Behind a robot's plastic bumper, something stiff must carry a touch to two switches. Measure x from the robot's middle and depth from the bumper's inner face, in mm. Screws, guides and plungers all lie at one height.

- Bumper: 398 wide, held by M5 screws at x=±153
- Two sliding guides at x=±130: round heads of 18.6, each with an upright 5 mm cross pin, 24 long, at depth 11
- Each guide slides back 8 mm on its own, so the part must swing 1.8 degrees either way without jamming
- Switch plungers, 6 across, at x=±100, to be pushed back
- Load: the drive can press 630 N against a wall, anywhere along the bumper
- Room: a notch 330 wide, its roof 15 above the pins' mid-height
- Outdoors; 100 a year

An aluminium channel suits this: its web backs the bumper, and its legs hold the pins from both sides. I saw 326 mm from 25 × 20 × 3 stock in 6061, drill it and mill a slot in each leg. The legs are 19 mm apart inside, so the guides' heads fit between them with 0.4 mm to spare.

One pin has a round 5.3 mm hole. The other has a slot with 2 mm of extra length, which takes the change in spacing as the bar swings, and errors in the guides' positions as well.

The worst push is at a bumper corner, 69 mm outside a pin. It gives 630 × 69 = 43 N m. At the pin hole the section modulus is about 460 mm³, so the stress is 95 MPa, well under yield.

Two 6.4 mm holes in the web take clinch nuts for the bumper's screws. The plungers bear on the web's inner face.

The model, in CadQuery:

```python
"""Bumper bar. It pivots on the guides' pins, one of them in a slot, so that a push on a corner cannot wedge them.
Depth grows along Y from the bumper's inner face at Y = -264, and Z = 0 is the pins' mid-height."""

import cadquery as cq

CLINCH = {3: (4.2, 6.3, 1.5), 4: (5.4, 7.9, 2), 5: (6.4, 8.7, 2)}  # hole, body, height
COVER_WALL = 3
BUMPER_Y = (-267, -200)
BUMPER_SCREW_X = 153
BUMPER_BAR_HALF, BUMPER_BAR_SECTION = 163, (25, 20, 3)  # a channel
GUIDE_X = 130
GUIDE_PIN_Y = -253
GUIDE_PIN_HOLE = 5.3

BUMPER_BAR_Y = BUMPER_Y[0] + COVER_WALL

height, depth, wall = BUMPER_BAR_SECTION
front = BUMPER_BAR_Y

channel = (
    cq.Workplane("XY", origin=(0, front, 0))
    .box(2 * BUMPER_BAR_HALF, depth, height, centered=(True, False, True))
    .cut(
        cq.Workplane("XY", origin=(0, front + wall, 0))
        .box(2 * BUMPER_BAR_HALF, depth - wall, height - 2 * wall, centered=(True, False, True))
    )
)

result = (
    channel
    .copyWorkplane(cq.Workplane("XY", origin=(0, 0, height / 2)))
    .pushPoints([(-GUIDE_X, GUIDE_PIN_Y)])
    .circle(GUIDE_PIN_HOLE / 2)
    .cutBlind(-height)
    .copyWorkplane(cq.Workplane("XY", origin=(0, 0, height / 2)))
    .pushPoints([(GUIDE_X, GUIDE_PIN_Y)])
    .slot2D(2 + GUIDE_PIN_HOLE, GUIDE_PIN_HOLE)
    .cutBlind(-height)
    .copyWorkplane(cq.Workplane("XZ", origin=(0, front, 0)))
    .pushPoints([(-BUMPER_SCREW_X, 0), (BUMPER_SCREW_X, 0)])
    .circle(CLINCH[5][0] / 2)
    .cutBlind(-wall)
)
```
